- Joins the two tubes of a telescopic mast that holds a laser receiver on a concrete screed.
- Lower tube: 34 mm outside, fixed to the machine, passing up inside the upper one.
- Upper tube: 40 mm outside, 35 mm inside. Its lower end sits in the collar, on the same axis.
- The operator sets the mast's height several times a day, by hand, in gloves and without tools. The upper tube must stay fixed in the collar meanwhile.
- Load: tube and receiver weigh 2.8 kg, or 28 N, and shake with the machine.
- Slurry gets on the tubes.
- 400 a year.

Two grips are needed on one axis: one that stays shut and one that opens daily. Two separate clamps would have to be joined and lined up, so I mill both into one 6061 block, 52 mm high and 54 mm across.

The upper half is bored 40.2 mm and the lower half 34.2 mm. The step between them is the upper tube's seat. A 2 mm slit runs down through an ear, and an M6 screw crosses it in each half, 32 mm from the axis. The upper one is a plain screw; the lower one has a lever that a gloved hand can turn.

Without more, loosening the lever would be resisted by the upper half. A 2 mm cross slit at mid-height therefore parts the two jaws. It stops 6 mm short of the axis, so the solid back still joins them, while the lower jaw opens alone.

CAD program (CadQuery, mm):

```python
"""Mast collar. Grips the inner tube below z = 0 and the outer tube above. The cross slit lets the lever free the inner tube alone."""

import cadquery as cq

CLEAR = {3: 3.4, 4: 4.5, 5: 5.5, 6: 6.6, 8: 9, 10: 11, 12: 13.5, 16: 16.5}  # clearance holes
INNER_MAST_D = 34
OUTER_MAST_D = 40
INNER_BORE, OUTER_BORE = INNER_MAST_D + 0.2, OUTER_MAST_D + 0.2  # drawn tube slides in an open clamp
SLIT = 2
COLLAR_D, COLLAR_H, COLLAR_EAR, COLLAR_EAR_W, COLLAR_SCREW, COLLAR_WEB = 54, 52, 42, 28, 32, 6

ear = cq.Workplane("XY").box(COLLAR_EAR, COLLAR_EAR_W, COLLAR_H, centered=(False, True, True))
collar = (
    cq.Workplane("XY", origin=(0, 0, -COLLAR_H / 2))
    .circle(COLLAR_D / 2)
    .extrude(COLLAR_H)
    .union(ear)
)
collar = collar.edges("|Z and (not >X)").fillet(7)
collar = collar.edges("|Z and >X").fillet(2)

inner_bore = cq.Workplane("XY", origin=(0, 0, -COLLAR_H / 2)).circle(INNER_BORE / 2).extrude(COLLAR_H)
outer_bore = cq.Workplane("XY").circle(OUTER_BORE / 2).extrude(COLLAR_H / 2)
ear_slit = cq.Workplane("XY").box(COLLAR_EAR, SLIT, COLLAR_H, centered=(False, True, True))
cross_slit = (
    cq.Workplane("XY", origin=(COLLAR_WEB, 0, 0))
    .box(COLLAR_EAR, COLLAR_D, SLIT, centered=(False, True, True))
)
collar = collar.cut(inner_bore).cut(ear_slit).cut(outer_bore).cut(cross_slit)

screws = cq.Workplane("XZ").pushPoints([(COLLAR_SCREW, k * COLLAR_H / 4) for k in (-1, 1)])
collar = collar.cut(screws.circle(CLEAR[6] / 2).extrude(-COLLAR_EAR_W))
collar = collar.cut(screws.circle(3).extrude(COLLAR_EAR_W))  # M6

result = collar
```
